In a screw jack, this nut climbs a rotating Tr20 x 4 steel screw and carries a hollow stem. Take the plane between nut and stem as datum. Above it, the stem offers a flat flange 51 across, a recess 28 wide and 2.5 deep round the screw, and four M5 threads on a circle of 40, to be entered by 8 mm. Below it, the screw's collar comes within 26 mm when the jack is down, and the screw's thread then starts 20 mm below it, above a plain neck. The nut also guides the stem's lower end in an iron bore of 52. It works at 4.9 kN and must stand 10, always pressing down, at 100 rpm in grease. A year's production takes 160.

Steel screw and iron bore both rub on this part, so it is phosphor bronze, turned from bar.

The body is 24 mm long, which leaves 2 above the screw's collar, and 51.9 across, a play of 0.1 in the bore. A spigot of 28, 2 high, centres it in the stem and lengthens the thread to 26 mm, or 6.5 turns. Each turn bears on about π x 18 x 2 = 113 mm², so 10 kN gives 13.6 MPa and the working load 6.7. That holds from 4 mm of lift upward. With the jack right down, the nut's lowest 4 mm lie beside the screw's plain neck; 5.5 turns then bear, at 16.1 MPa and 7.9.

The stem stands on the nut's flat top, so the load never pulls on the screws; they only hold the two together and stop them turning. Four M5 x 25 screws come from below. Counterbores 9 wide and 7 deep give them 8 mm in the stem and sink their heads 2 mm.

CAD program (build123d, mm):

```python
"""Lift nut. Z runs up the screw; the datum plane between nut and stem lies at z = 95."""

import math
from build123d import *

FIT = 0.04
LEAD = 4
SCREW_D = 20
NUT_BORE = 16
NUT_ROOT = 20.5
THREAD_PLAY = 0.1
THREAD_Z = (75, 199)
GUIDE_BORE = 52
GUIDE_PLAY = 0.1
NUT_Z = (71, 95)
NUT_PCD = 40
FLIP = Rot(180, 0, 0)


def polar(d, count, start=0):
    return [(d / 2 * math.cos(math.radians(start + 360 * k / count)), d / 2 * math.sin(math.radians(start + 360 * k / count))) for k in range(count)]


def broken(points):
    """A closed outline in which a point with a third value is chamfered by that much."""
    out = []
    for k, point in enumerate(points):
        if len(point) == 2:
            out.append(point)
            continue
        for other in (points[k - 1], points[(k + 1) % len(points)]):
            share = point[2] / math.dist(point[:2], other[:2])
            out.append((point[0] + (other[0] - point[0]) * share, point[1] + (other[1] - point[1]) * share))
    return out


def half_section(points):
    """What is revolved about Z: points are (radius, z)."""
    with BuildSketch(Plane.XZ) as section:
        Polygon(*broken(points), align=None)
    return section.sketch


def helical_groove(inner, outer, pitch_r, width, flank, lead):
    """One right-hand turn of a thread's groove, which lies on +X at z = 0 and is so wide at the pitch radius."""
    half = lambda r: width / 2 + (r - pitch_r) * math.tan(math.radians(flank))
    with BuildPart(mode=Mode.PRIVATE) as groove:
        sweep(half_section([(inner, -half(inner)), (outer, -half(outer)), (outer, half(outer)), (inner, half(inner))]), Edge.make_helix(lead, lead, pitch_r), is_frenet=True)
    return groove.part


CLEAR = {3: 3.4, 4: 4.5, 5: 5.5, 6: 6.6, 8: 9, 10: 11}
NUT_SCREW_IN = 8
NUT_SINK = NUT_Z[1] - NUT_Z[0] - (25 - NUT_SCREW_IN)
NUT_SPIGOT = (28, 2)
NUT = [((GUIDE_BORE - GUIDE_PLAY) / 2, NUT_Z[0], 0.5), ((GUIDE_BORE - GUIDE_PLAY) / 2, NUT_Z[1], 0.5), ((NUT_SPIGOT[0] - FIT) / 2, NUT_Z[1]), ((NUT_SPIGOT[0] - FIT) / 2, NUT_Z[1] + NUT_SPIGOT[1], 0.4),
       (NUT_BORE / 2, NUT_Z[1] + NUT_SPIGOT[1]), (NUT_BORE / 2, NUT_Z[0])]

with BuildPart() as nut:
    revolve(half_section(NUT), Axis.Z)
    groove = helical_groove(NUT_BORE / 2 - 0.3, NUT_ROOT / 2, SCREW_D / 2 - LEAD / 4, LEAD / 2 + THREAD_PLAY, -15, LEAD)
    for z in range(THREAD_Z[0] - 3 * LEAD, NUT_Z[1] + LEAD, LEAD):
        add(groove.moved(Pos(0, 0, z + 0.5 + LEAD / 2)), mode=Mode.SUBTRACT)
    with Locations(*[Pos(x, y, NUT_Z[0]) * FLIP for x, y in polar(NUT_PCD, 4, 45)]):
        CounterBoreHole(CLEAR[5] / 2, 9 / 2, NUT_SINK)

result = nut.part
```
